- Rear shell of a toy robot's right shin. It guides the knee link and latches to the left shin when the toy is a car.
- Datum: X from the midplane (right negative), Y up the leg, Z forward, mm.
- Hood half: rim at Z 19; Ø4 screw bosses at X/Y -4.8/48 and -22.3/67, for 2 mm tapping screws from behind.
- Knee link: 8.5 wide, centred on X -13.1, back face at Z 19, travels 11 along Y. A trough in its back, 15.6 long and 5 wide, can take a stop. Its outer flank has a 45 degree notch for each end position, which should hold about 6 N.
- Left shin: two springy prongs enter at Y 56, 4.6 over their outer faces and 5.7 over their barbs. The barbs' rear flanks start at X -1.45.
- In the car, the foot bears on the back face at Z 14.
- Thigh: in the car its lower end reaches down to Y 70.5, between X -6 and -21.9, with its back face at Z 18.5. The shell's rim must leave room for it.
- Vent in the hood: held from behind by three legs that stand on this shell, one on the outer guide at Z 24 (X/Y -18.7/61.5) and two on the floor at Z 15.2 (-12.5/44.9 and -4.6/68).

Guide, stop, detent and latch can all be part of one ABS moulding, since each is open along Z. That leaves no small parts to assemble.

The link runs on two rails between two guides. A 4.6 mm post stands in its trough, and 15.6 - 4.6 gives the 11 mm of travel.

The detent is a leaf cut free from the floor, 1.5 mm thick, 6.5 mm high and 12.5 mm from root to tip. The link's flank bends it about 0.8 mm between the notches. The strain is 1.5 x 1.5 x 0.8 / 12.5² = 1.2 %, which ABS stands for short moments. The holding force of 6 N is still to be tested.

For the latch, a wall ending at X -1.5 has an opening 4.8 mm wide at Y 56. The barbs must each bend 0.45 mm to pass, then sit behind its edges.

The screws' heads lie in tubes that socket over the hood's bosses and so align the two shells.

CAD program (CadQuery, mm):

```python
"""Right shin back."""

import math
import cadquery as cq

WALL, DRAFT, FINE_DRAFT = 1.2, 1, 0.6
BOSS_D = 4
CLEAR_D = 2.2
HEAD_BORE = 4.3
WELL_D = 6.2
SOCKET = 0.8
SHIN_TRAVEL = 11
KNEE_AT = (75, 24)
KNEE_X = 13.1
KNEE_WIDTH = 8.5
THIGH_HALF = 5.5
TONGUE_END, TONGUE_TOP, STOP_POST_Y, STOP_POST = 46, 27, 64, 4.6  # the knee link's slide
DETENT_X, DETENT_ROOT, DETENT_Y, DETENT_Z, DETENT_TIP = (18.3, 19.8), 44.5, TONGUE_END + SHIN_TRAVEL, (16, 22.5), 3.4
JOIN_Y, JAMB_X, JAMB_HALF = 56, 1.5, 2.4
SEAM, HOOD_RIM, SHIN_BACK_Z, HOOD_FRONT = 0.05, 19, 14, 39.3
HOOD_PLAN = [(SEAM, HOOD_FRONT), (23, HOOD_FRONT, 1.8), (26, 60, 40), (27.8, 75, 2.5), (21.5, 76.2, 6), (17, 78, 5), (SEAM, 75)]
SHIN_SCREWS = [(4.8, 48), (22.3, 67)]
GUIDE_TOP = 24


def inset(points, by):
    """The outline moved inward; round corners keep their centres."""
    spots = [cq.Vector(*p[:2]) for p in points]
    hand = math.copysign(1, sum(a.cross(b).z for a, b in zip(spots, spots[1:] + spots[:1])))
    moved = []
    for k, point in enumerate(points):
        come = (spots[k] - spots[k - 1]).normalized()
        go = (spots[(k + 1) % len(spots)] - spots[k]).normalized()
        spot = spots[k] + cq.Vector(0, 0, hand).cross(come + go) * (by / (1 + come.dot(go)))
        bulge = math.copysign(1, hand * come.cross(go).z)
        moved.append((spot.x, spot.y, *[max(r - by * bulge, 0.3) for r in point[2:]]))
    return moved


def outline(points, level=0):
    """The closed wire through the corners, of which the first is sharp."""
    spots = [cq.Vector(*p[:2]) for p in points]
    path = cq.Workplane("XY", origin=(0, 0, level)).moveTo(spots[0].x, spots[0].y)
    for k, point in enumerate(points[1:], 1):
        here = spots[k]
        if len(point) == 2:
            path = path.lineTo(here.x, here.y)
            continue
        back, on = spots[k - 1] - here, spots[(k + 1) % len(spots)] - here
        half = back.getAngle(on) / 2
        reach = min(point[2] / math.tan(half), 0.49 * back.Length, 0.49 * on.Length)
        back, on = back.normalized(), on.normalized()
        start, end = here + back * reach, here + on * reach
        middle = here + (back + on).normalized() * (reach * (1 - math.sin(half)) / math.cos(half))
        path = path.lineTo(start.x, start.y).threePointArc((middle.x, middle.y), (end.x, end.y))
    return path.close().val()


def block(points, start, end, wall=0, draft=DRAFT):
    """An extrusion that has the outline, less wall, at start and narrows toward end by the draft."""
    far_wall = wall + abs(end - start) * math.tan(math.radians(draft))
    wires = [outline(inset(points, wall), start), outline(inset(points, far_wall), end)]
    return cq.Workplane(obj=cq.Solid.makeLoft(wires, True))


def rect(u0, u1, v0, v1):
    return [(u0, v0), (u1, v0), (u1, v1), (u0, v1)]


def about(at, width, length):
    return rect(at[0] - width / 2, at[0] + width / 2, at[1] - length / 2, at[1] + length / 2)


def post(at, d, start, end, draft=0):
    """A round post or hole, d across at start."""
    if not draft:
        return cq.Workplane("XY", origin=(*at, min(start, end))).circle(d / 2).extrude(abs(end - start))
    length = abs(end - start)
    end_radius = d / 2 - length * math.tan(math.radians(draft))
    way = cq.Vector(0, 0, math.copysign(1, end - start))
    return cq.Workplane(obj=cq.Solid.makeCone(d / 2, end_radius, length, cq.Vector(*at, start), way))


def hood(wall):
    return block(HOOD_PLAN, HOOD_RIM + bool(wall), SHIN_BACK_Z + wall, wall, 3)


def shin_back():
    """The hood with the leaf of the slide's detent and the jambs for the prongs that latch the legs in the car."""
    left, right, stop = KNEE_X - KNEE_WIDTH / 2, KNEE_X + KNEE_WIDTH / 2, (KNEE_X, STOP_POST_Y)
    (near, far), tip, y, root = DETENT_X, KNEE_X + DETENT_TIP, DETENT_Y, DETENT_ROOT
    leaf = [(near, root - 1), (far, root - 1), (far, y + 1.2), (tip + 1, y + 1.2), (tip, y + 0.2), (tip, y - 0.2), (tip + 1, y - 1.2), (near, y - 1.2, 0.5)]
    window = [(near - 1, root), (far + 1, root), (far + 1, y + 2.2), (tip + 0.3, y + 2.2), (tip - 1, y + 0.7), (tip - 1, y - 2.2), (near - 1, y - 2.2)]
    floor = SHIN_BACK_Z + 1

    part = hood(0).faces("<Z").edges().fillet(1).cut(hood(WALL))

    for rail in ((left - 0.6, left + 0.8, 45), (right - 0.8, right + 0.6, y + 2.4)):
        part = part.union(block(rect(*rail, 73), HOOD_RIM - 0.1, floor, draft=-FINE_DRAFT))
    for guide in ((left - 1.5, left - 0.2, 52), (right + 0.2, right + 1.8, y + 2.4)):
        part = part.union(block(rect(*guide, 69.8), GUIDE_TOP, floor, draft=-FINE_DRAFT))

    part = part.union(post(stop, STOP_POST, HOOD_RIM - 0.2, HOOD_RIM + 3).faces(">Z").edges().fillet(0.5))
    part = part.union(post(stop, STOP_POST, HOOD_RIM - 0.2, floor, -DRAFT))

    # The tube in which a screw's head lies; a socket at its end takes the other piece's boss.
    room = block(HOOD_PLAN, HOOD_RIM - 0.05, floor - 1, 0.5, 3).union(block(HOOD_PLAN, floor, 25, WALL + 0.15, FINE_DRAFT))
    for at in SHIN_SCREWS:
        part = part.union(post(at, WELL_D, HOOD_RIM + SOCKET, floor, -FINE_DRAFT).intersect(room))
    for at in SHIN_SCREWS:
        part = part.union(block(about(at, 8, 3.6), HOOD_RIM - 0.2, floor, draft=-FINE_DRAFT).intersect(hood(0.6)))

    knee_low = KNEE_AT[1] - THIGH_HALF - 0.3
    part = part.cut(cq.Workplane("XY", origin=(4.5, 70.1, knee_low)).box(22.4 - 4.5, 80 - 70.1, 30 - knee_low, centered=False))
    part = part.cut(post(stop, 2.2, TONGUE_TOP, floor + 0.2, DRAFT))

    for at in SHIN_SCREWS:
        part = part.cut(post(at, HEAD_BORE, HOOD_RIM - WALL, SHIN_BACK_Z - 1, -FINE_DRAFT))
        part = part.cut(post(at, CLEAR_D, HOOD_RIM - 2, HOOD_RIM + 0.5))
        part = part.cut(post(at, BOSS_D + 0.2, HOOD_RIM, HOOD_RIM + 2))

    part = part.cut(block(window, SHIN_BACK_Z - 1, GUIDE_TOP + 1, 0.05, -FINE_DRAFT))
    part = part.union(block(leaf, *DETENT_Z, -0.04, FINE_DRAFT))
    part = part.union(block(rect(near - 0.8, far + 0.8, root - 2.4, root), floor, DETENT_Z[1], draft=FINE_DRAFT))

    part = part.union(block(rect(0.6, JAMB_X, JOIN_Y - JAMB_HALF - 1.5, JOIN_Y + JAMB_HALF + 1.5), floor, HOOD_RIM - 0.1, -0.02, FINE_DRAFT))
    return part.cut(block(rect(-1, JAMB_X + 0.5, JOIN_Y - JAMB_HALF, JOIN_Y + JAMB_HALF), SHIN_BACK_Z + WALL, HOOD_RIM + 1, 0.02, -FINE_DRAFT))


result = shin_back().mirror("YZ")
```
